This shaft drives a lift carriage along its rack and tells an encoder where the carriage is.

All heights are from the carriage plate's column side, positive away from the column.
- Rack: module 1, 20 deg, 10 mm wide, from -16 to -6 mm. One turn must move the carriage by 62.8 mm.
- The column's face is at -16 mm.
- The plate has a 13.5 mm hole for the shaft.
- Two bearings, 8 x 16 x 5 mm, inner rings 10.6 mm outside: from 3 to 8 and from 20 to 25 mm. The load stands still and the inner rings turn.
- Between them sits the driving wheel, bore 8.04 mm, held by a 2.5 mm cross pin at 17 mm.
- The encoder's magnet has a 4 mm bore, 5 mm deep, that ends at 34 mm; it is glued on.
- Force at the rack: 75 N in normal work, 130 N at most from the motor. If the parked carriage is pressed down, the brake holds up to 200 N before it slips (0.5 N m, geared 4:1, at 10 mm radius).

Lightly greased, room air. 100 a year.

A travel of 62.8 mm a turn at module 1 means 20 teeth. They are cut on the shaft itself: a separate pinion would need a fastening in the short space before the first bearing.

The teeth overhang that bearing, so the shaft is checked there. The brake's 200 N make a tooth force of 213 N, which, 16 mm from the bearing's middle, bends the 8 mm journal with 3.4 N m, or 68 MPa. Stainless 303 takes that easily and machines well.

The 10 mm teeth end 0.5 mm short of the column's face. Behind them a 10.5 mm neck passes the plate's hole with 1.5 mm all round and stops against the inner ring without reaching the outer one. One journal of 8.005 mm serves both bearings, snug in the turning rings and free in the wheel's bore. The end steps down to 3.97 mm, leaving room for glue under the magnet.

Journal, encoder stub and tip circle are turned in one chucking, then the teeth are hobbed and the cross hole is reamed 0.02 mm under the pin.

The part in build123d (millimetres):

```python
"""Rack pinion."""

import math
from build123d import *

HIGH = (Align.CENTER, Align.CENTER, Align.MAX)
SIDES = (-1, 1)
BEARINGS = {"6005": (25, 32, 47, 12), "6803": (17, 19.9, 26, 5), "688": (8, 10.6, 16, 5), "683": (3, 4.3, 7, 3)}  # bore, inner ring, outside, width
PINION_JOURNAL = BEARINGS["688"][0] + 0.005
DOWEL_TIGHT = -0.02
LEAD_IN = 0.4


def polar(radius, angle, centre=(0, 0)):
    return centre[0] + radius * math.cos(math.radians(angle)), centre[1] + radius * math.sin(math.radians(angle))


RACK_MODULE, RACK_PINION_TEETH = 1, 20  # greased and unhardened: the flanks bear 300 MPa at the rated 75 N
BACKLASH = 0.06
LIFT_T = 8
CASE_DEEP = 12
ENCODER_SHAFT = 4
ENCODER_SHAFT_END = 34
PINION_FACE, PINION_NECK, PINION_BACK = 10, 10.5, -15.5
WHEEL_HUB = 16
CROSS_PIN_D = 2.5
CROSS_PIN_Z = 9
ACROSS_X = Location(Plane.YZ)  # points are (y, z); faces look to +x


def bore(places, d, depth):
    with Locations(*places):
        Cylinder(d / 2, depth, align=HIGH, mode=Mode.SUBTRACT)


def outline(points, radii=0, plane=Plane.XY):
    """A polygon with rounded corners: one radius, or one for each corner."""
    radii = radii if isinstance(radii, (list, tuple)) else [radii] * len(points)
    corners = list(zip(points, radii))
    if sum(a[0] * b[1] - b[0] * a[1] for a, b in zip(points, [*points[1:], points[0]])) < 0:
        corners.reverse()
    with BuildSketch(plane) as sketch:
        Polygon(*[p for p, _ in corners], align=None)
        for p, r in corners:
            if r:
                fillet(sketch.vertices().sort_by_distance((*p, 0))[0], r)
    return sketch.sketch


def turned(profile, rounds=()):
    """A half section of (diameter, z) points, to be revolved about z; rounds gives some of them a radius."""
    return outline([(d / 2, z) for d, z in profile], [dict(rounds).get(p, 0) for p in profile], Plane.XZ)


def gear(module, teeth, z=0):
    """Involute teeth of 20 degrees, one of them on +x."""
    pitch = module * teeth / 2
    base, tip, root = pitch * math.cos(math.radians(20)), pitch + module, pitch - 1.25 * module

    def involute(r):
        a = math.acos(min(base / r, 1))
        return math.tan(a) - a

    def half(r):
        return math.degrees((math.pi * module / 2 - BACKLASH) / (2 * pitch) + involute(pitch) - involute(r))

    start = max(base, root + 0.2 * module)
    foot = half(start) + math.degrees(0.12 * module / root)
    edges = []
    for k in range(teeth):
        a, b = 360 * k / teeth, 360 * (k + 1) / teeth
        for s in SIDES:
            edges.append(Edge.make_line(polar(root, a + s * foot), polar(start, a + s * half(start))))
            edges.append(Edge.make_three_point_arc(*[polar(r, a + s * half(r)) for r in (start, pitch, tip)]))
        edges.append(Edge.make_three_point_arc(*[polar(tip, a + s * half(tip)) for s in (-1, 0, 1)]))
        edges.append(Edge.make_line(polar(root, a + foot), polar(root, b - foot)))
    with BuildSketch(Plane.XY.offset(z)) as sketch:
        add(Face(Wire(edges)))
    return sketch.sketch


def radial(radius, z, angles):
    return [Rot(0, 0, a) * Pos(radius, 0, z) * ACROSS_X for a in angles]


def rack_pinion_profile():
    d, w, stub, c = PINION_JOURNAL, BEARINGS["688"][3], ENCODER_SHAFT - 0.03, LEAD_IN
    tip, end = RACK_MODULE * (RACK_PINION_TEETH + 2), LIFT_T + CASE_DEEP + w
    return [(0, PINION_BACK), (tip, PINION_BACK), (tip, PINION_BACK + PINION_FACE), (PINION_NECK, PINION_BACK + PINION_FACE), (PINION_NECK, LIFT_T - w),
            (d, LIFT_T - w), (d, end - c), (d - 2 * c, end), (stub, end), (stub, ENCODER_SHAFT_END - c), (stub - 2 * c, ENCODER_SHAFT_END), (0, ENCODER_SHAFT_END)]


with BuildPart() as pinion:
    revolve(turned([(min(d, PINION_NECK), z) for d, z in rack_pinion_profile() if z != PINION_BACK + PINION_FACE]), Axis.Z)
    extrude(gear(RACK_MODULE, RACK_PINION_TEETH, PINION_BACK), PINION_FACE)
    bore(radial(WHEEL_HUB / 2, LIFT_T + CROSS_PIN_Z, [90]), CROSS_PIN_D + DOWEL_TIGHT, WHEEL_HUB)

result = pinion.part
```
